Please draw the cross bar that ties the two nose cheeks and holds down the lower end of the bow cover.

Work from the cover's underside on the centre line, with depth measured square to it. The cover slopes down 21° towards the bow. The cheeks' inner faces are 460 mm apart. Through each cheek come two M6 screws, 18 and 32 mm below the cover, both on the bar's mid-plane; they reach 13 mm into the bar. The cover's own two M8 screws enter square to it at y ±160, on the same plane, and reach 24 mm into the bar. They are undone whenever the fore deck comes off.

Allow for a 300 N pull on the cover's end, shared by its two screws. The bar is in and out of sea water. One per craft, 12 a year.

A straight bar with holes needs no more than a saw and a drilling jig. HDPE shrugs off sea water and needs no finish.

The bar is 460 mm long, 40 mm deep and 20 mm thick. The depth takes both M6 screws in each end, with the lower one 8 mm from the bottom edge. These ends are tapped 18 mm deep, three times the thread, as they are seldom undone.

The cover screws come out often, so they do not cut into plastic. Each passes down a 9 mm hole into an A4 stainless cross dowel, 12 mm thick, set 18 mm below the top in an 11.8 mm hole. The hole is open at both ends and tilts 21° with the cover, while steel starts to slide on HDPE at 11 to 17°. At 12.2 mm it would be 0.2 mm too wide to grip, and with the screw out the dowel would drop into the nose. At 11.8 mm it is 0.2 mm too tight, and keeps its dowel. The dowels are pressed in flush with the bar's faces, their threads in line with the screws.

A pull of 150 N at each cover screw acts 70 mm from the cheek, which makes 10.5 N·m. Even with the section cut down by the screw hole, that is under 5 MPa.

The part in build123d (millimetres):

```python
"""Nose bar. The origin is the bar's middle, 20 mm below the cover's underside; x runs forward down the slope, y to port, z up and square to the cover."""

import math
from collections import namedtuple
from build123d import *

def sin(angle):
    return math.sin(math.radians(angle))


def cos(angle):
    return math.cos(math.radians(angle))


SIDES = (1, -1)  # port, starboard
FORE = (1, 0, 0)
UP = (0, 0, 1)
DOWN = (0, 0, -1)
PITCH = {3: 0.5, 4: 0.7, 5: 0.8, 6: 1, 8: 1.25, 10: 1.5, 12: 1.5, 16: 1.5, 20: 1.5, 22: 1.5}  # fine from M12
CLEAR = {3: 3.4, 4: 4.5, 5: 5.5, 6: 6.6, 8: 9, 10: 11, 12: 12.5, 16: 16.5, 22: 22.5}
FRAME_T = 20
DECK_SCREW_Y = 160
DOWEL_HOLE = 11.8  # 0.2 under the dowel, which is pressed in and stays when its screw is out
DOWEL_EDGE = 18
DOWEL_REACH = 32
DECK = 565
WALL = 4
BOW_SLOPE = 21
NOSE_X, NOSE_Z, NOSE_R, NOSE_W = 3400, 235, 100, 500
BOW_KNEE = NOSE_X - ((DECK - NOSE_Z) * cos(BOW_SLOPE) - NOSE_R) / sin(BOW_SLOPE)
BOW_DECK = Pos(BOW_KNEE, 0, DECK) * Rot(0, BOW_SLOPE, 0)
NOSE_BAR = (40, 20)
NOSE_BAR_SCREW_Z = (2, -12)
NOSE_BAR_S = 550
NOSE_BAR_L = NOSE_W - 2 * FRAME_T
NOSE_BAR_AT = BOW_DECK * Pos(NOSE_BAR_S, 0, -WALL - NOSE_BAR[0] / 2)
BOW_CAMERA, CAMERA_BAR, CAMERA_BAR_PITCH = (90, 50, 50), (60, 15), 44
CAMERA_BAR_AT = Pos(NOSE_X, 0, NOSE_Z + (BOW_CAMERA[2] + CAMERA_BAR[1]) / 2)
Drilling = namedtuple("Drilling", "at along d depth tapped blind", defaults=[False, False])


def facing(point, way):
    """A place at the point, whose z points that way."""
    return Plane(origin=point, z_dir=way).location


def outward(place):
    return tuple(round(v, 6) + 0.0 for v in place.z_axis.direction)


def under(place, d, depth, tapped=False, below=0):
    """The hole under a screw's place."""
    return Drilling(tuple((place * Pos(0, 0, -below)).position), tuple(-v for v in outward(place)), d, depth, tapped)


def drill(holes):
    """Cuts holes in the piece that is being built. A thread is drawn at its major diameter, over three more pitches of its tap drill."""
    tools = []
    for hole in holes:
        plane = Plane(origin=hole.at, z_dir=hole.along)
        tools.append(Solid.make_cylinder(hole.d / 2, hole.depth, plane))
        if hole.tapped:
            tools.append(Solid.make_cylinder(tap_drill(hole.d) / 2, 3 * PITCH[hole.d], plane.offset(hole.depth)))
    add(tools, mode=Mode.SUBTRACT)


def edge_hole(at, way, depth=DOWEL_REACH):
    """The way of an M8 screw into a plastic plate's edge, to its cross dowel."""
    return Drilling(at, way, CLEAR[8], depth, blind=True)


def dowels(holes, normal=UP):
    """The places of the cross dowels of these edge holes; x runs along the screw."""
    screws = [(Vector(hole.at), Vector(hole.along)) for hole in holes]
    return [Plane(origin=at + way * DOWEL_EDGE, x_dir=way, z_dir=way.cross(Vector(normal)).cross(way)).location for at, way in screws]


def with_dowels(holes, thickness=FRAME_T, normal=UP):
    return holes + [under(place, DOWEL_HOLE, thickness, below=-thickness / 2) for place in dowels(holes, normal)]


def tap_drill(d):
    return round(d - PITCH[d] + 0.01, 1)


BAR_ENDS = [NOSE_BAR_AT * Pos(0, 0, z) for z in NOSE_BAR_SCREW_Z] + [CAMERA_BAR_AT * Pos(k * CAMERA_BAR_PITCH / 2, 0, 0) for k in SIDES]
BAR_SCREWS = [end * facing((0, k * NOSE_W / 2, 0), (0, k, 0)) for k in SIDES for end in BAR_ENDS]
NOSE_BAR_SCREWS = [edge_hole((0, k * DECK_SCREW_Y, NOSE_BAR[0] / 2), DOWN) for k in SIDES]
NOSE_BAR_DRILLING = [under(NOSE_BAR_AT.inverse() * p, 6, 18, True, FRAME_T) for p in BAR_SCREWS[:2] + BAR_SCREWS[4:6]] + with_dowels(NOSE_BAR_SCREWS, NOSE_BAR[1], FORE)

with BuildPart() as bar:
    Box(NOSE_BAR[1], NOSE_BAR_L, NOSE_BAR[0])
    drill(NOSE_BAR_DRILLING)

result = bar.part
```
